The clamping beam of a 3.2 m sheet folder is a welded box whose seat bar and underside plate stop 60 mm short of the cheek at each end; we need the piece that closes the box there, 120 a year. With the clamp shut, measured behind the bend line and above the bed, it meets the front plate's underside (a 45° plane whose height is the distance behind less 79 mm), the back plate's face 426 mm behind, the cheek, and the ends of the seat bar and the last rib. It helps to pass 73 kN and 26 kNm of twist into the cheek, clears a fixed post whose 56 mm radius top is centred 355 behind and 140 above while the beam swings 14.6° about an axis 7 mm from that centre, and leaves open a 38 mm wide slot centred 272 behind and 172 above, where T-nuts enter.

Without this piece the box would be open underneath for its last 60 mm, just where the 26 kNm of twist passes between cheek and beam. I fill the gap with a solid block, which needs no welds inside a space only 60 mm long. It is flame-cut from 60 mm S355 plate: the plate's thickness spans the gap, and the cut gives the four sides.

Two sides follow the front plate and the back plate. The underside rises to the rear at 32°, so the block is 26 mm deep at its front edge and 78 mm high at the back plate. That underside keeps 74 mm from the beam's axis. With the axis 7 mm off the post's centre, at least 74 − 7 − 56 = 11 mm stays free at any swing. The front edge ends 32 mm up the slope from the slot, so the T-nuts can still go in.

CAD program (CadQuery, mm):

```python
"""Belly end, seen from the side.

The machine's y is drawn along x: 0 at the bend line, negative behind it.
The machine's z is drawn along y: 0 on the floor, 1115 below the bed.
The thickness lies along the beam, half each side of the sketch.
"""

import math
import cadquery as cq


def sin(degrees):
    return math.sin(math.radians(degrees))


def tan(degrees):
    return math.tan(math.radians(degrees))


BED = 1115  # top of the lower rail and the table
NOSE_Y = -3
SLOPE_N = (24, 54)
BACK_Y = (-466, -426)
END_BELLY_W = 60
END_BELLY = (363, 80, 32)


def slope(s, n):
    """The machine's y and z at a place on the sloping front."""
    return (NOSE_Y - (s + n) * sin(45), BED + (s - n) * sin(45))


def under_slope(y):
    """Height of the sloping plate's underside."""
    return BED + NOSE_Y - y - SLOPE_N[1] / sin(45)


def under_belly(y, s, n, angle):
    """Height of the belly's underside."""
    front, height = slope(s, n)
    return height + (front - y) * tan(angle)


(s, n, angle), back = END_BELLY, BACK_Y[1]
result = (
    cq.Workplane("XY")
    .polyline([
        slope(s, n),
        slope(s, SLOPE_N[1]),
        (back, under_slope(back)),
        (back, under_belly(back, *END_BELLY)),
    ])
    .close()
    .extrude(END_BELLY_W / 2, both=True)
)
```
